We need a push key for the left of a controller's power key. Origin at the key's switch, z = 0 on the controller's face, z outward.

The shell is 1.6 mm thick. Its window has the corners (7.65, -4.35), (7.65, 4.35), (-6.1, 4.35) and (-10.03, -4.35), with R1.15. The switch below has a 3.5 mm button whose top stands at z = -10.5; it clicks at 1.6 N after 0.25 mm. Behind the shell the power key's rim comes as near as x = 9.5.

The key goes in from behind before the circuit board is fitted, and must not fall out through the window. It should be felt by the thumb but not catch on a pocket: 0.3 to 0.6 mm proud. It must not rattle down onto the switch by itself. 50,000 a year.

The window fixes the outline, less 0.15 mm of play all round. What is left to choose is how the key is kept in and how it reaches a switch 10.5 mm down.

A flange 0.8 mm wider than the key, and 1 mm thick, keeps it behind the shell. It ends at x = 8.3, which leaves 1.2 mm to the power key. It sits 0.35 mm below the shell, so the key rests on the switch's button and is not jammed between the two. With that gap left empty, nothing holds it down there: with the face turned down it slides out by 0.35 mm and stands 0.75 mm proud, where 0.6 mm is allowed, and it drops back onto the button when turned up. So a frame of soft foam, 0.5 mm thick and 1.5 mm wide, is stuck behind the shell, round the window, before the key goes in. It ends at x = 9.15, 0.35 mm short of the power key. Squeezed to 0.35 mm it keeps the key on the button. The flange covers 32 mm² of it, so a foam that asks no more than 15 kPa at that squeeze presses with less than 0.5 N, well short of the switch's 1.6 N.

A single post stands over the button and reaches z = -10.5. It is a cross of two ribs, each 2.6 mm wide and 0.7 mm thick at the root and slightly tapered. The key's top is 0.4 mm proud with a 0.3 mm bevel.

I mould it in ABS and hollow it from behind to a roof of 1.2 mm and walls of 1.1 mm, to limit sink marks on the visible face. It draws straight, with no slides. The post is a cross for the same reason: a solid one, 2.6 mm thick under a 1.2 mm roof, leaves a sink mark in the middle of the face. The ribs' 0.7 mm is 58 % of the roof, and where they cross they are 1 mm thick, still less than the roof.

CAD program (CadQuery, mm):

```python
"""Side key left."""

import math
import cadquery as cq

DRAFT = 0.7
RC_WALL = 1.6
SIDE_KEY_PLAN = [(-7.5, -4.2), (9.8, -4.2), (6, 4.2), (-7.5, 4.2)]
RC_BOARD_Z = -17.1
RC_BOARD_T = 1.6
SWITCH_H = 5
KEY_PLAY = 0.35  # filled by a frame of soft foam, 0.5 thick, stuck behind the shell


def taper(w, h, z0, z1, draft=DRAFT):
    """The rectangle at z0, drawn to z1 with draft."""
    d = abs(z1 - z0) * math.tan(math.radians(draft))
    return (
        cq.Workplane("XY", origin=(0, 0, z0))
        .rect(w, h)
        .workplane(offset=z1 - z0)
        .rect(w - 2 * d, h - 2 * d)
        .loft(ruled=True)
    )


def switch_top():
    return RC_BOARD_Z + RC_BOARD_T + SWITCH_H


def make_side_key_right():
    flange = -RC_WALL - KEY_PLAY
    key = (
        cq.Workplane("XY", origin=(0, 0, flange))
        .polyline(SIDE_KEY_PLAN)
        .close()
        .extrude(0.4 - flange)
        .edges("|Z")
        .fillet(1)
        .faces(">Z")
        .edges()
        .chamfer(0.3)
    )
    rim = (
        cq.Workplane("XY", origin=(0, 0, flange - 1))
        .polyline(SIDE_KEY_PLAN)
        .close()
        .offset2D(0.8, "intersection")
        .extrude(1)
        .edges("|Z")
        .fillet(1.8)
    )
    hollow = (
        cq.Workplane("XY", origin=(0, 0, -4))
        .polyline(SIDE_KEY_PLAN)
        .close()
        .offset2D(-1.1, "intersection")
        .extrude(3.2)
        .edges("|Z")
        .fillet(0.3)
    )
    key = key.union(rim).cut(hollow)
    # the post is a cross of thin ribs, which spares the face a sink mark
    for w, h in ((2.6, 0.7), (0.7, 2.6)):
        key = key.union(taper(w, h, -0.7, switch_top()))
    return key


result = make_side_key_right().mirror("YZ")
```
